This middle section of an air gripper holds four levers, 5.9 mm thick, that link an axial spool to radial jaws. From its front shoulder as datum, a head with a 64 mm recess fits 5 mm ahead, on four M5 screws on a 53 mm circle; 48 mm behind, a cylinder enters with a 29.96 mm nose, 4 mm long, and four M5 screws on a 58 mm circle, 10 mm deep. All screws stand at 45° to the levers. The spool's 29.97 mm collar needs guiding from 4 mm ahead to 4.5 mm behind. Two opposite levers turn on shoulder screws (6 x 16 mm, 10 mm head) 28 mm off the axis and 31 mm back, and reach 38.2 mm back; the other two turn on 5 x 32 mm pins, 20.5 mm off and 8 mm back. A 4 mm dowel clocks each joint: the head's is pressed 6 mm deep into this part, on the 53 mm circle, and the cylinder's stands 4 mm out of its face, on the 58 mm circle. Seen from the front, they lie 30° and 150° anticlockwise from the same pin-borne lever. Levers enter from outside and load each pivot with up to 595 N. We build 300 a year.

It is turned from 6061-T6, then indexed to four sides for slots and pivot bores, and hard anodised because the levers and the collar rub on it.

One 30 mm bore runs right through. It guides the collar and takes the cylinder's nose, so both share an axis.

The four slots are 6 mm wide, giving the levers 0.1 mm of play. They stop 41 mm back, which leaves a 7 mm ring to tie the quarters together; the head ties them at the front. For the rear-pivoted pair the slots widen to 7 mm ahead of the 19 mm mark, so those levers are guided only near their pivots.

The shoulder screws' two seats are 15.5 mm apart against a 16 mm shoulder. The head therefore stays 0.5 mm clear and cannot pinch the slot. Each pin sits between two threaded holes: a set screw at each end holds it, and both come out so that the pin can be drifted.

The model, in FreeCAD:

```python
"""Lever housing.

z = 0 is the front shoulder, and Z points toward the head. A name that ends in _AT is a depth behind the head's front face, which lies HEAD_L ahead of that shoulder.
"""

import math
import FreeCAD as App
import Part
from FreeCAD import Vector

PILOT_PLAY = 0.04  # play of a centring spigot
PRESS = 0.02  # a hole that a dowel pin is pressed into is reamed this much under size
SLIP = 0.03  # a hole that a pivot is pushed into is reamed this much over size
EDGE = 0.3  # broken edge
LEAD = 0.5  # lead-in of spigots and seats
PITCH = {2.5: 0.45, 5: 0.8, 6: 1}
SCREW = 5
SCREW_ANGLE = 45
HEAD_L = 23
HEAD_PCD = 53
HEAD_PILOT_D = 64  # spigot of the housing in the head
HEAD_PILOT_L = 5
HOUSING_D = 75
HOUSING_L = 48
HOUSING_BORE = 30  # one bore guides the spool's collar and takes the cylinder's pilot
SLOT_W = 6
SLOT_L = 41
SLOT_RELIEF_W = 7
SLOT_RELIEF_L = 19
HEAD_THREAD_L = 8.4
BODY_THREAD_L = 11.2
LONG_PIVOT_R = 28
LONG_PIVOT_AT = 54
LONG_MOUTHS = (10.5, 6.5)
LIP_CUT = (8, 0.7)  # diameter and depth of the cut that blunts the wide mouth's feather edge
SHORT_PIVOT_R = 20.5
SHORT_PIVOT_AT = 31
SHORT_MOUTHS = (7.5, 5)
LONG_ANGLES = (90, 270)
SHORT_ANGLES = (0, 180)
SHOULDER_D = 6
SHOULDER_SEAT = 7
SHOULDER_COUNTERBORE = 8.5
SHOULDER_EXIT = 17
PIN_D = 5
PIN_L = 32
PIN_TOP = 22.5
PIN_SCREW = 6
PIN_SCREW_L = 6
BODY_PCD = 58
DOWEL_D = 4
DOWEL_L = 10
DOWEL_PRESSED = 6
DOWEL_SLIP_D = 4.1  # the pilots centre the body's sections; the dowels only clock them
DOWEL_ROOM = 1
HEAD_DOWEL_ANGLE = 30
BODY_DOWEL_ANGLE = 150
UP = Vector(0, 0, 1)
DOWN = Vector(0, 0, -1)


def polar(radius, angle):
    return radius * math.cos(math.radians(angle)), radius * math.sin(math.radians(angle))


def circle_of(pcd, start):
    """Four places on a pitch circle."""
    return [polar(pcd / 2, start + 90 * k) for k in range(4)]


HEAD_SCREWS = circle_of(HEAD_PCD, SCREW_ANGLE)
BODY_SCREWS = circle_of(BODY_PCD, SCREW_ANGLE)
HEAD_DOWEL = polar(HEAD_PCD / 2, HEAD_DOWEL_ANGLE)
BODY_DOWEL = polar(BODY_PCD / 2, BODY_DOWEL_ANGLE)
DOWEL_PRESS_D = DOWEL_D - PRESS
PRESS_HOLE_L = DOWEL_PRESSED + DOWEL_ROOM
SLIP_HOLE_L = DOWEL_L - DOWEL_PRESSED + DOWEL_ROOM


def chamfered(corners):
    """The points of a closed half section. A corner is (diameter, z), with a third figure for its chamfer: one size, or (across, along)."""
    points = []
    for k, (d, z, *cut) in enumerate(corners):
        if not cut:
            points.append((d / 2, z))
            continue
        across, along = cut[0] if isinstance(cut[0], tuple) else cut * 2
        for d2, z2, *_ in (corners[k - 1], corners[(k + 1) % len(corners)]):
            points.append((d / 2 + math.copysign(across, d2 - d), z) if z2 == z else (d / 2, z + math.copysign(along, z2 - z)))
    return points


def half_section(corners):
    points = [Vector(x, 0, z) for x, z in chamfered(corners)]
    return Part.Face(Part.makePolygon(points + points[:1]))


def cross_bore(angle, radius, at, diameter, start, end):
    """A length of a pivot's bore in the housing, its start and end measured from the slot's middle."""
    bore = Part.makeCylinder(diameter / 2, abs(end - start), Vector(radius, min(start, end), HEAD_L - at), Vector(0, 1, 0))
    return bore.rotated(Vector(0, 0, 0), UP, angle)


def drill_depth(size, thread_l):
    """A blind tapped hole is drilled 1.5 pitches past its thread."""
    return thread_l + 1.5 * PITCH[size]


def tapped_hole(size, thread_l, mouth, direction):
    """The room of a blind tapped hole: its thread and its core."""
    core = size - PITCH[size]
    return [
        Part.makeCylinder(size / 2, thread_l, mouth, direction),
        Part.makeCylinder(core / 2, drill_depth(size, thread_l), mouth, direction),
    ]


def dowel_hole(diameter, depth, mouth, direction):
    """The room of a dowel's hole and its 90 degree countersink."""
    sink = DOWEL_D / 2 + EDGE
    return [
        Part.makeCylinder(diameter / 2, depth, mouth, direction),
        Part.makeCone(sink, 0, sink, mouth, direction),
    ]


HOUSING_SECTION = [
    (HOUSING_BORE, HEAD_PILOT_L, LEAD), (HEAD_PILOT_D - PILOT_PLAY, HEAD_PILOT_L, LEAD), (HEAD_PILOT_D - PILOT_PLAY, 0),
    (HOUSING_D, 0, EDGE), (HOUSING_D, -HOUSING_L, EDGE), (HOUSING_BORE, -HOUSING_L, LEAD),
]
LIP_CUT_HEIGHT = math.sqrt((HOUSING_D / 2) ** 2 - (LONG_PIVOT_R + LONG_MOUTHS[0] / 2) ** 2) + LIP_CUT[0] / 2 - LIP_CUT[1]
PIN_THREAD_END = PIN_TOP - 1.5 * PITCH[PIN_SCREW]
PIN_END = PIN_L - PIN_TOP
PIN_BORE_END = PIN_END + 0.5
PIN_SPOT_FACE = PIN_TOP + PIN_SCREW_L

housing = half_section(HOUSING_SECTION).revolve(Vector(0, 0, 0), UP, 360)

cuts = [
    # four lever slots
    Part.makeBox(2 * HOUSING_D, SLOT_W, HOUSING_L, Vector(-HOUSING_D, -SLOT_W / 2, -SLOT_L)),
    Part.makeBox(SLOT_W, 2 * HOUSING_D, HOUSING_L, Vector(-SLOT_W / 2, -HOUSING_D, -SLOT_L)),
    # the long levers are guided at their hubs only
    Part.makeBox(SLOT_RELIEF_W, 2 * HOUSING_D, HOUSING_L, Vector(-SLOT_RELIEF_W / 2, -HOUSING_D, -SLOT_RELIEF_L)),
]
for angle in LONG_ANGLES:
    pivot = (angle, LONG_PIVOT_R, LONG_PIVOT_AT)
    lip_cut = Part.makeCylinder(LIP_CUT[0] / 2, LONG_MOUTHS[0], Vector(LONG_PIVOT_R, LIP_CUT_HEIGHT, HEAD_L - LONG_PIVOT_AT), Vector(1, 0, 0))
    cuts += [
        cross_bore(*pivot, LONG_MOUTHS[0], SHOULDER_COUNTERBORE, SHOULDER_COUNTERBORE + HOUSING_D),
        cross_bore(*pivot, SHOULDER_D + SLIP, SHOULDER_COUNTERBORE, -SHOULDER_SEAT),
        lip_cut.rotated(Vector(0, 0, 0), UP, angle),
        cross_bore(*pivot, LONG_MOUTHS[1], -SHOULDER_EXIT, -SHOULDER_EXIT - HOUSING_D),
        cross_bore(*pivot, SCREW, -SHOULDER_EXIT, 0),
    ]
for angle in SHORT_ANGLES:
    pivot = (angle, SHORT_PIVOT_R, SHORT_PIVOT_AT)
    cuts += [
        cross_bore(*pivot, SHORT_MOUTHS[0], PIN_SPOT_FACE, PIN_SPOT_FACE + HOUSING_D),
        cross_bore(*pivot, PIN_SCREW, PIN_SPOT_FACE, PIN_THREAD_END),
        cross_bore(*pivot, PIN_D + SLIP, PIN_SPOT_FACE, -PIN_BORE_END),
        cross_bore(*pivot, SHORT_MOUTHS[1], -PIN_BORE_END, -PIN_BORE_END - HOUSING_D),  # the drift hole, tapped all through
    ]
for x, y in HEAD_SCREWS:
    cuts += tapped_hole(SCREW, HEAD_THREAD_L, Vector(x, y, HEAD_PILOT_L), DOWN)
for x, y in BODY_SCREWS:
    cuts += tapped_hole(SCREW, BODY_THREAD_L, Vector(x, y, -HOUSING_L), UP)
cuts += dowel_hole(DOWEL_PRESS_D, PRESS_HOLE_L, Vector(*HEAD_DOWEL, HEAD_PILOT_L), DOWN)
cuts += dowel_hole(DOWEL_SLIP_D, SLIP_HOLE_L, Vector(*BODY_DOWEL, -HOUSING_L), UP)

for cut in cuts:
    housing = housing.cut(cut)

result = housing.removeSplitter()
Part.show(result)
```
